A water cannon stands on a vehicle's deck. Design the stand beneath it; we build 40 a year.

Datum: the deck's surface, on the cannon's vertical axis. A 60.3 mm stainless water pipe comes from the rear with its centre 31 mm up, turns upward on the axis and ends in a 140 mm flange whose underside is 70 mm up. Four M10 bolts on a 118 mm circle clamp the cannon, the first at 60° from the right-hand side; two of them enter from below. The deck has M6 fixings at x ±105 mm, 52 mm behind the axis and 16 mm ahead of it.

The jet pushes with 400 N, 286 mm above the deck, up to 45° off straight ahead. A small temperature probe hangs on the left side, on two M3 screws 26 mm apart. The stand gets wet and isn't dried.

The pipe must pass underneath and spanners must reach two bolts, so the stand is a bridge, open at front and rear. It is cut and bent from 3 mm stainless 304, which can be welded straight to the pipe's flange.

The top is 144 mm square, just larger than the flange, and 70 mm high; the pipe passes 6 mm below it. It has a 60.8 mm hole for the pipe and four 11 mm bolt holes.

Turned 45°, the jet pushes sideways with 283 N. That is 81 N m at the deck, or 385 N a side over 210 mm. Straight ahead, 114 N m over 68 mm loads each front screw with 840 N. The walls lean out by 15°, which brings their feet within 15 mm of the screws; upright walls would leave 33 mm.

The foot holes are slots, 18 x 6.6 mm, to take up weld shrinkage along the pipe. Two M3 threads in the left wall hold the probe.

The part in build123d (millimetres):

```python
"""Pedestal."""

from math import acos, cos, radians, sin, tan
from build123d import *

CLEAR = {3: 3.4, 4: 4.5, 5: 5.5, 6: 6.6, 8: 9.0, 10: 11.0}
SIDES = (-1, 1)  # left, right
UP = (0, 0, 1)
DOWN = (0, 0, -1)
FRONT = (0, 1, 0)
RIGHT = (1, 0, 0)
HULL_FRONT = 638
DECK_TOP = 300
RAIL = (16, 572, 30)
BEAM_Y = HULL_FRONT + RAIL[0] / 2
PIPE_D = 60.3
STEEL_T = 3
PAN_Y, PEDESTAL_L, PEDESTAL_X, PEDESTAL_TOP, PEDESTAL_LEAN, PEDESTAL_FOOT = 630, 144, 72, 370, 15, 118
PEDESTAL_BOLT_X, PEDESTAL_REAR_Y, PEDESTAL_SLOT, PROBE_SCREWS, PROBE_DOWN = 105, 578, (18, 6.6), (-56, -30), 16
FLANGE_PCD = 118
FLANGE_TURN = 60


def circle_of(d, angles):
    return [(d / 2 * cos(radians(a)), d / 2 * sin(radians(a))) for a in angles]


def rounded_edges(corners, closed=True):
    """Lines and arcs through corners (x, y) or (x, y, radius)."""
    points, knots = [Vector(*c[:2]) for c in corners], []
    for k, (corner, p) in enumerate(zip(corners, points)):
        if len(corner) < 3 or not corner[2]:
            knots.append((p, None, p))
            continue
        a, b = (points[k - 1] - p).normalized(), (points[(k + 1) % len(points)] - p).normalized()
        half = acos(a.dot(b)) / 2
        reach = corner[2] / tan(half)
        knots.append((p + a * reach, p + (a + b).normalized() * corner[2] * (1 / sin(half) - 1), p + b * reach))
    edges = []
    for k, (start, middle, end) in enumerate(knots):
        if middle is not None:
            edges.append(Edge.make_three_point_arc(start, middle, end))
        if (closed or k + 1 < len(knots)) and (end - knots[(k + 1) % len(knots)][0]).length > 1e-6:
            edges.append(Edge.make_line(end, knots[(k + 1) % len(knots)][0]))
    return edges


def outline(corners):
    return Face(Wire(rounded_edges(corners)))


def folded(corners, thickness):
    """Section of a bent sheet. corners: one face of it, (x, y, inside radius); the metal lies to the left of the way."""
    points = [Vector(*c[:2]) for c in corners]
    ways = [(b - a).normalized() for a, b in zip(points, points[1:])]
    near, far = [], []
    for k, p in enumerate(points):
        before, after = ways[max(k - 1, 0)], ways[min(k, len(ways) - 1)]
        across = Vector(-(before + after).Y, (before + after).X) * (thickness / (1 + before.dot(after)))
        r, turns_left = corners[k][2] if len(corners[k]) > 2 else 0, before.cross(after).Z > 0
        near.append((p.X, p.Y, r and r + thickness * turns_left))
        far.append((p.X + across.X, p.Y + across.Y, r and r + thickness * (not turns_left)))
    return outline(near + far[::-1])


def hat(half, height, foot, thickness, lean=0):
    """Section of a hat standing on y = 0: half its width over the crown, its height and the reach of its feet."""
    knee = half + (height - thickness) * tan(radians(lean))
    right = [(foot, thickness), (knee, thickness, thickness), (half, height, thickness)]
    return folded(right + [(-c[0], *c[1:]) for c in right[::-1]], thickness)


def facing(point, way, x_dir=None):
    """A place whose z axis points that way."""
    return Location(Plane(point, x_dir=x_dir or (FRONT if abs(way[0]) > 0.9 else RIGHT), z_dir=way))


def on(points, z):
    return [(x, y, z) for x, y in points]


def pin(points, d, length, way=UP, mode=Mode.ADD):
    """Round bosses that start at the points."""
    with Locations(*[facing(p, way) for p in points]):
        Cylinder(d / 2, length, align=(Align.CENTER, Align.CENTER, Align.MIN), mode=mode)


def drill(points, d, depth, way=DOWN):
    pin(points, d, depth, way, Mode.SUBTRACT)


FLANGE_BOLTS = circle_of(FLANGE_PCD, range(FLANGE_TURN, 360, 90))
PEDESTAL_H = PEDESTAL_TOP - DECK_TOP
PROBE_WAY = (-cos(radians(PEDESTAL_LEAN)), 0, sin(radians(PEDESTAL_LEAN)))
PROBE_X, PROBE_H = -PEDESTAL_X - PROBE_DOWN * tan(radians(PEDESTAL_LEAN)), PEDESTAL_H - PROBE_DOWN

with BuildPart() as pedestal:
    with BuildSketch(Plane.XZ):
        add(hat(PEDESTAL_X, PEDESTAL_H, PEDESTAL_FOOT, STEEL_T, PEDESTAL_LEAN))
    extrude(amount=PEDESTAL_L / 2, both=True)
    drill([(0, 0, PEDESTAL_H)], PIPE_D + 0.5, STEEL_T)
    drill(on(FLANGE_BOLTS, PEDESTAL_H), CLEAR[10], STEEL_T)
    with BuildSketch():
        with Locations(*[(s * PEDESTAL_BOLT_X, y - PAN_Y) for s in SIDES for y in (PEDESTAL_REAR_Y, BEAM_Y)]):
            SlotOverall(*PEDESTAL_SLOT, rotation=90)
    extrude(amount=STEEL_T, mode=Mode.SUBTRACT)
    with Locations(*[Plane((PROBE_X, y, PROBE_H), z_dir=PROBE_WAY) for y in PROBE_SCREWS]):
        Hole(3 / 2, STEEL_T)

result = pedestal.part
```
